The moulded housing and front panel of a benchtop instrument meet in a seam on the left and on the right. Behind each seam, two 3 mm flanges lie face to face. We want a small part there that clamps them together and ties them to the chassis, 4,000 a year, the same part for both sides.

Take as datum the point where the outer flange's outer face meets the chassis' top. The face leans outward by 0.6° as it rises. Both flanges have 4.5 mm holes at 22 and 97 mm up the face, reached only from the inside of the body. The chassis, 4 mm thick, has a 4.5 mm hole 13 mm outboard of the datum, reached from below. The housing's skin leaves 20 mm outboard of the face and a width of 15 mm. Only handling loads this joint.

Screws can come only from inside the body and from below, and nobody can reach a nut behind the flanges. So the lug carries the threads itself. It is an angle of 4 mm galvanised steel, 14 mm wide, laser-cut and folded, with three M4 threads. In 4 mm of steel each has 4/0.7 = 5.7 turns.

The upright is 105 mm tall and takes both flange screws, at 22 and 97 mm. It is folded to 89.4° from the foot, because the flanges lean outward by 0.6°; a square angle would run 1 mm into them at the upper screw.

The foot is 19 mm long, inside the 20 mm that the skin leaves. Its hole, 13 mm out, begins only 3 mm beyond the bend, less than the steel's thickness, and folding could pull it oval. So this hole is not laser-cut, but drilled and tapped after folding, and the thread stays round.

The lug is symmetrical about its middle, and so fits left and right. Tumbling takes off the burrs.

The model, in FreeCAD:

```python
"""Lug."""

import FreeCAD as App
import Part
from FreeCAD import Vector
from math import cos, radians, sin, tan

side_draft = 0.6
lug_bolts = (22, 97)
lug_foot = 13
lug_t = 4
lean = tan(radians(side_draft))


def rod(at, way, d, length):
    return Part.makeCylinder(d / 2, length, at, way)


high, mid = lug_bolts[1] + 8, lug_t / 2

# The section of a bent sheet along its middle line; the inside radius is one thickness.
r_in, r_out = lug_t, 2 * lug_t
down = Vector(0, 0, -1)
out = Vector(-cos(radians(side_draft)), 0, sin(radians(side_draft)))
half = (down + out).normalize()
centre_z = lug_t + r_in
centre = Vector(mid + centre_z * lean + (r_in + mid) / cos(radians(side_draft)), -7, centre_z)
top = Vector(mid + high * lean, -7, high)

foot_low = Vector(lug_foot + 6, -7, 0)
foot_high = Vector(lug_foot + 6, -7, lug_t)
top_out = top + out * mid
top_in = top - out * mid

section = Part.Wire([
    Part.LineSegment(foot_low, centre + down * r_out).toShape(),
    Part.Arc(centre + down * r_out, centre + half * r_out, centre + out * r_out).toShape(),
    Part.LineSegment(centre + out * r_out, top_out).toShape(),
    Part.LineSegment(top_out, top_in).toShape(),
    Part.LineSegment(top_in, centre + out * r_in).toShape(),
    Part.Arc(centre + out * r_in, centre + half * r_in, centre + down * r_in).toShape(),
    Part.LineSegment(centre + down * r_in, foot_high).toShape(),
    Part.LineSegment(foot_high, foot_low).toShape(),
])
lug = Part.Face(section).extrude(Vector(0, 14, 0))

holes = [
    rod(Vector(-1, 0, z), Vector(1, 0, 0), 4, 6).rotated(Vector(0, 0, 0), Vector(0, 1, 0), side_draft)
    for z in lug_bolts
]
holes.append(rod(Vector(lug_foot, 0, 0), Vector(0, 0, 1), 4, lug_t))

result = lug.cut(holes)
Part.show(result)
```
